Under the overhanging end of a laboratory bench, users want to put down a 5 kg box of consumables. Two steel bracket frames stand there, one at the front and one at the rear.

- The frames' facing sides are 740 mm apart.
- Each frame has an upright, 50 mm wide. Distances outwards are from its outer face.
- Each also has a sloping strut. At 500 mm above the floor it lies 235 to 298 mm out; 25 mm lower, 215 to 279 mm out.
- The box should stand 500 mm above the floor.
- The bench's underside is 300 mm higher.
- Production is 150 a year.

A folded sheet can span the frames without a bearer. It is 1.5 mm DC01, laser-cut, with a 25 mm edge bent down at front and rear. These edges lie against the frames over the full 740 mm gap and take the welds.

The shelf is 310 mm wide. It reaches 40 mm in between the uprights and 270 mm out, so each bent edge overlaps both an upright and a strut.

The two long edges are plain, which keeps the part to two bends but leaves it limp. As a strip 310 mm wide it sags under 5 kg, spread evenly, by about 3 mm with its ends held rigidly, and by 14 mm with them free to turn. The truth lies between and has to be tried. With its own weight, stress reaches about 60 MPa. Folding the long edges too would be the cure.

The model, in FreeCAD:

```python
"""Bracket shelf. z is the height above the floor; the uprights' outer faces lie at x = -595, and outwards is -x."""

import FreeCAD as App
import Part
from FreeCAD import Vector

CABINET_X = (-545, 685)
CABINET_Y = (-430, 410)
POST = 50
SHELF_Z = 500
SHEET = 1.5

INNER_Y = (CABINET_Y[0] + POST, CABINET_Y[1] - POST)


def rounded_block(x, y, z, radius):
    """A box over the spans x, y and z, with its two top edges along x rounded."""
    box = Part.makeBox(x[1] - x[0], y[1] - y[0], z[1] - z[0], Vector(x[0], y[0], z[0]))
    edges = [e for e in box.Edges if e.CenterOfMass.z > z[1] - 0.01 and e.BoundBox.YLength < 0.01]
    return box.makeFillet(radius, edges)


def make_bracket_shelf():
    """Sheet folded down at the front and rear; square bends, inside radius SHEET."""
    x = (-865, CABINET_X[0] - 10)
    outer = rounded_block(x, INNER_Y, (SHELF_Z - 25, SHELF_Z), 2 * SHEET)
    inner = rounded_block(
        (x[0] - 1, x[1] + 1),
        (INNER_Y[0] + SHEET, INNER_Y[1] - SHEET),
        (SHELF_Z - 26, SHELF_Z - SHEET),
        SHEET,
    )
    return outer.cut(inner)


result = make_bracket_shelf()
Part.show(result)
```
